Each side of a mower deck hangs from one jack through two rubber mounts, and this part spreads the jack's load to them. It bolts up under a round foot, 93 mm across, with four M8 threads on a 70 mm circle at 45° to the line of the mounts; the mounts sit 128 mm to either side of the centre, have bodies 44 mm across that rise through the part, and bolt on with M6 at 33 mm on either side of each, along the same line. A snagged deck pulls down with 1,650 N shared by both mounts, in mud and wash water, on 400 jacks a year.

The plate is a beam held at the foot's bolts and pulled down at both ends. Each mount pulls 825 N, 103 mm beyond the bolts' line, which makes 85 N m. There the plate is 93 mm wide less two 9 mm holes. At 5 mm thickness the stress is 273 MPa.

That is beyond S235 but within S355's 355 MPa. In 4 mm plate it would rise to 426 MPa and yield, so 5 mm S355 it is.

The bending falls toward the ends, so the plate narrows from 93 mm at the foot to about 63 mm past the mounts' centres. It is 346 mm long, which leaves 8.7 mm of metal outside the last bolt holes. The 44.6 mm openings clear the mounts' bodies.

Everything is flat and has clearance holes only, so the laser finishes the shape. The edges are brushed round for the coating.

The model, in FreeCAD:

```python
"""Foot plate."""

import math
import FreeCAD as App
import Part
from FreeCAD import Vector

CLEAR = {3: 3.4, 4: 4.5, 5: 5.5, 6: 6.6, 8: 9.0, 10: 10.5}
UP = Vector(0, 0, 1)


def polar(r, angle, *z):
    return (r * math.cos(math.radians(angle)), r * math.sin(math.radians(angle)), *z)


def ring_of(r, count, first, *z):
    return [polar(r, first + 360 / count * k, *z) for k in range(count)]


JACK_R = 46.5
FOOT_CIRCLE = 35
FOOT_PLATE_T, FOOT_PLATE_END, MOUNT_Y, MOUNT_D, MOUNT_BOLT = 5, (146, 27), 128, 44, 33


def face_of(points):
    """A flat face inside these corners."""
    corners = [Vector(*p) for p in points]
    return Part.Face(Part.makePolygon(corners + corners[:1]))


FOOT_BOLTS = ring_of(FOOT_CIRCLE, 4, 45, 0)

end, r = FOOT_PLATE_END
plate = face_of([(JACK_R, -45, 0), (JACK_R, 45, 0), (r + 5, end, 0), (r - 13, end + r, 0), (13 - r, end + r, 0), (-r - 5, end, 0), (-JACK_R, 45, 0), (-JACK_R, -45, 0), (-r - 5, -end, 0), (13 - r, -end - r, 0), (r - 13, -end - r, 0), (r + 5, -end, 0)]).extrude(UP * FOOT_PLATE_T)
plate = plate.makeFillet(18, [e for e in plate.Edges if e.BoundBox.ZLength > FOOT_PLATE_T / 2])

holes = [Part.makeCylinder(CLEAR[8] / 2, FOOT_PLATE_T, Vector(*p)) for p in FOOT_BOLTS]
for y in (-MOUNT_Y, MOUNT_Y):
    holes.append(Part.makeCylinder(MOUNT_D / 2 + 0.3, FOOT_PLATE_T, Vector(0, y, 0)))
    for dy in (-MOUNT_BOLT, MOUNT_BOLT):
        holes.append(Part.makeCylinder(CLEAR[6] / 2, FOOT_PLATE_T, Vector(0, y + dy, 0)))

result = plate.cut(holes)
Part.show(result)
```
